- Clamps the middle of a rubber diaphragm to an acetal piston, and carries the steel pin that pushes a valve open.
- Datum: the diaphragm's wet face; plus is toward the piston.
- Diaphragm: 5.5 mm hole, 0.8 thick, with a bead 2 mm high around the hole on the piston's side. Squeeze the bead to 1.6 and the sheet to 0.7. A rolling fold begins at 10.2 mm diameter and must stay free.
- Piston: stem 10 mm across, with a recess whose floor belongs at 1.6, and an M4 thread that ends at 13.7.
- Pin: 2.5 × 16 mm; its tip belongs at -16.5. It pushes with about 8 N.
- The wet chamber is 16 mm wide and its floor lies at -6.7. The piston moves 2 mm toward it.
- Liquids: 2.38% TMAH and water, up to 2 bar.
- Four per machine, 600 a year.

Rubber must not decide how far this screw goes in. A 5.5 mm neck, 1.6 mm long, passes through the diaphragm and stops on the floor of the piston's recess. There the bead is squeezed to 1.6 mm and the sheet to 0.7. The stop is only as hard as acetal, though: the neck bears on a ring from 4 to 5.5 mm across, 11 mm². Tighten to 0.2 N m, which pulls with about 250 N and presses with 22 MPa. At about 0.6 N m the acetal reaches its yield of some 65 MPa, the neck sinks in, and the rubber is squeezed further.

The head is 10 mm across, like the stem, and ends just inside the fold; a wider one would pinch it. Its edge is rounded to 0.4 mm where it presses on the rubber. At 3.5 mm thickness it stays 1.2 mm off the chamber's floor at full stroke. Two flats, 9 mm apart, take a spanner. Through the whole head they would cut the rounding away at their middle, and leave 1.9 mm of sharp edge on the rubber at each. So they end at -1: the rounded rim stays whole, and the spanner has 2.5 mm to grip.

The pin's seat is reamed to 2.48 mm and 3 mm deep, which puts the tip at -16.5. An interference of 0.02 mm is a heavy press fit for so thin a pin, so it goes in under an arbor press, guided straight.

The M4 stud is 10 mm long, with a relief at its root, because acetal threads need length. It is turned from 316, as the head lies in developer.

The model, in CadQuery:

```python
"""Valve button. Clamps the diaphragm's middle to the piston, and carries the pin that opens the poppet."""

import cadquery as cq

BEAD_GAP = 1.6
STEM_D = 10
BUTTON_H, BUTTON_NECK_D, BUTTON_STUD, BUTTON_FLATS = 3.5, 5.5, 10, 9
BUTTON_RIM = 1  # stays round, so that no sharp edge presses on the rubber
BUTTON_RELIEF = (3, BEAD_GAP, BEAD_GAP + 1.5)
PUSH_PIN, PUSH_PIN_SEAT = (2.5, 16), (2.48, 3)  # the poppet keeps the pin in its seat

top = BEAD_GAP + BUTTON_STUD
relief_d, relief_start, relief_end = BUTTON_RELIEF
button = (
    cq.Workplane("XZ")
    .moveTo(0, -BUTTON_H)
    .lineTo(STEM_D / 2, -BUTTON_H)
    .lineTo(STEM_D / 2, -0.4)
    .tangentArcPoint((STEM_D / 2 - 0.4, 0), relative=False)
    .lineTo(BUTTON_NECK_D / 2, 0)
    .lineTo(BUTTON_NECK_D / 2, relief_start)
    .lineTo(relief_d / 2, relief_start)
    .lineTo(relief_d / 2, relief_end)
    .lineTo(4 / 2, relief_end)
    .lineTo(4 / 2, top - 0.5)  # M4
    .lineTo(3 / 2, top)
    .lineTo(0, top)
    .close()
    .revolve(360, (0, 0), (0, 1))
    .cut(
        cq.Workplane("XY", origin=(0, 0, -BUTTON_RIM - BUTTON_H))
        .rarray(1, 2 * BUTTON_FLATS, 1, 2)
        .box(2 * STEM_D, BUTTON_FLATS, BUTTON_H, centered=(True, True, False))  # the flats
    )
)

result = (
    button.faces("<Z")
    .workplane(origin=(0, 0, -BUTTON_H))
    .cboreHole(PUSH_PIN[0] - 0.2, PUSH_PIN_SEAT[0], PUSH_PIN_SEAT[1], BUTTON_H)
)
```
